Design the jaw that presses on the side of a carton in a robot gripper. It stands on the outer edge of a moving carrier plate, which is aluminium, 10 mm thick and 230 mm long; the jaw's lower edge is level with the carrier's underside.

Two rubber pads, 46 × 60 × 5 mm, touch the carton. From the middle of the jaw's lower edge, their centres are 92 mm to each side and 60 mm up. Renters will also want to bolt longer fingers of their own to it.

In a hard stop the carton pushes outward with 1,460 N, shared by the pads, and it does so thousands of times a day at lower force. The gripper has used up its weight allowance, so take out what isn't working. We make two per robot, 600 a year.

I saw a 230 × 90 mm blank from 10 mm 6061 flat bar and mill it, since the pads only need a flat face.

The weak spot is the joint. Each pad pushes 730 N at 60 mm height, while the screws into the carrier's edge sit only 5 mm above the heel. They see about 730 × 60 / 5 = 8.8 kN per side. So three of the four M5 screws on each side stand in line with the pad, at 74, 92 and 110 mm, for about 2.9 kN each. The fourth is at 35 mm.

Between the pads little is working. A pocket of 116 × 58 mm, 7 mm deep, takes out 0.13 kg of 0.56 and leaves a 3 mm skin. The full-thickness strips beside it, 57 mm wide, carry the pads. At their three screw holes, 730 N × 55 mm bends them with about 60 MPa.

Four M5 threads near the upper edge take longer fingers. They are blind, because the outer two lie behind the pads: through a 10 mm plate, any screw that went in further would push a pad off. The thread is 6 mm deep, and the drill's point leaves 1.2 mm of metal. A screw that is too long jams before the finger is tight. Longer fingers also pull harder on the joint: 1,460 N at 120 mm would double the load to 5.8 kN per screw. So the renters' manual must limit force times height to what the pads give now, 1,460 N × 60 mm = 88 N m. At 120 mm that allows 730 N, hard stops included. Within that limit, a finger whose foot reaches 20 mm below its four screws pulls on each with 88 N m / 20 mm / 4 = 1.1 kN at most, which 6 mm of thread holds easily. Of the 1,460 N, 990 N is the grip itself at 6 bar, so fingers that press at 120 mm need the air turned down to 3 bar and cartons of half the weight. The manual must say that too. Tumbling and powder coat finish it.

CAD program (CadQuery, mm):

```python
"""Jaw, lying on its pad face: x runs along the lower edge from its middle, y is the height above that edge, and z points outward, away from the carton."""

from math import radians, tan
import cadquery as cq

GUIDE_Z = 92
JAW_H = 230
JAW_W = 90
JAW_T = 10
PITCH = {3: 0.5, 4: 0.7, 5: 0.8, 6: 1, 8: 1.25, 10: 1.5, 12: 1.75, 16: 2}
CLEAR = {3: 3.4, 4: 4.5, 5: 5.5, 6: 6.6, 8: 9, 10: 11, 12: 13.5, 16: 18}


def both_sides(half):
    """Corners of an outline from those of its right half."""
    return [*half, *((-p[0], *p[1:]) for p in half[::-1] if p[0])]


def tapped(d, depth):
    """What one tapped hole takes away, with its mouth on z = 0."""
    pitch = PITCH[d]
    hole = depth + 2.5 * pitch
    r = d / 2
    core = r - pitch / 2
    point = core * tan(radians(20))
    return (
        cq.Workplane("XZ")
        .polyline([(0, 0), (r, 0), (r, -depth), (core, -depth), (core, -hole), (0, -hole - point)])
        .close()
        .revolve(360, (0, 0), (0, 1))
    )


JAW_SCREW_PITCH = 18  # three screws stand in line with each pad, where the grip prises the jaw off its carrier
JAW_SCREWS = both_sides([(z, JAW_T / 2) for z in (35, GUIDE_Z - JAW_SCREW_PITCH, GUIDE_Z, GUIDE_Z + JAW_SCREW_PITCH)])
PAD_SCREWS = [(z, JAW_W - 7) for z in (-100, -35, 35, 100)]

hollow = (
    cq.Workplane("XY")
    .box(116, 58, JAW_T - 3, centered=(True, True, False))
    .edges("|Z")
    .fillet(9)
    .translate((0, 47, 0))
)

jaw = (
    cq.Workplane("XY")
    .box(JAW_H, JAW_W, JAW_T, centered=(True, False, False))
    .cut(hollow)
    .copyWorkplane(cq.Workplane("XY", origin=(0, 0, JAW_T)))
    .pushPoints(JAW_SCREWS)
    .hole(CLEAR[5])
)

# for longer fingers
pad_screw = tapped(5, JAW_T - 4)  # blind, as the outer two lie behind the pads
for x, y in PAD_SCREWS:
    jaw = jaw.cut(pad_screw.translate((x, y, JAW_T)))

result = jaw
```
